Two of these side plates hold each motor of a twin-motor survey aircraft to the wing's main tube.

Datum: the tube's axis; distances forward and up, in mm.

- Tube: carbon, 13.9 in diameter, square to the plate.
- Motor wall: 6 thick, its rear face 78 forward. It has a slot for each plate, 3.15 wide and 12.15 high, centred 4 below the axis.
- Nuts: four on the wall's rear face, one above and one below each slot, in the plate's way. Their centres lie 13 above the axis and 21 below it; their flanges are 9 in diameter and 0.8 thick, and the screws end 2 behind the wall.
- The plates stand 37 apart.
- Room in the wing: 14.5 above the axis, 26 below it, 36 behind it.
- Load on each plate: half the thrust of 53 N, forward. The motor's peak torque of 1.3 N m pushes one plate up and the other down with 35 N at the wall; the motor's weight in a 2 g turn adds 3 N.
- Weight counts, and so does vibration.
- Four to an aircraft, 6,000 a year.

The load runs in the plate's own plane, so a flat plate carries it well. Birch plywood, 3 mm thick, is light, takes glue on tube and wall, and is laser-cut to a fit that needs no jig.

A tab, 12 high and 6 long, fills the wall's slot. Shoulders above and below it stop against the wall's rear face and set the distance to the tube. They end 0.5 short of the nuts' flanges, and the plate grows to its full height only behind the screws. The eye is 14 mm wide, which leaves a bond line round the tube. At least 7 mm of wood surround it.

The body is 33 mm high and ends 14 above the axis, 0.5 short of the room's top. A slot of 42 x 16 lightens it and leaves strips of 9 and 8 mm. With 38 N at the wall, the lower strip carries about 80 N / 24 mm² and bends under 19 N x 13 mm / 32 mm³: about 11 MPa together, far below what birch plywood stands.

The part in CadQuery (millimetres):

```python
"""Nacelle cheek. Its tab enters the motor wall and its eye is glued round the main tube, whose axis is the origin; x runs aft, y up."""

import cadquery as cq

PLY = 3
MAIN_SPAR = (438, 137)
MOTOR_Z = 133
MAIN_TUBE = (14, 560)
FIREWALL_Y = 354

CHEEK_TAB = 12

back, z = FIREWALL_Y + 2 * PLY - MAIN_SPAR[0], MOTOR_Z - MAIN_SPAR[1]
part = (
    cq.Workplane("XY")
    .polyline([(back - 2 * PLY, z - CHEEK_TAB / 2), (back, z - CHEEK_TAB / 2), (back, z - 12), (back + 10, z - 12), (back + 20, -19), (17, -19),
               (17, 14), (back + 20, 14), (back + 10, z + 12), (back, z + 12), (back, z + CHEEK_TAB / 2), (back - 2 * PLY, z + CHEEK_TAB / 2)])
    .close()
    .extrude(PLY)
    .edges("(|Z and (<Y or >Y)) exc (>X and >Y)").fillet(5)
    .edges("|Z and >X and >Y").fillet(8)
)
openings = (
    cq.Workplane("XY")
    .circle(MAIN_TUBE[0] / 2)
    .moveTo(-37, -3)
    .slot2D(42, 16)
    .extrude(PLY)
)

result = part.cut(openings)
```
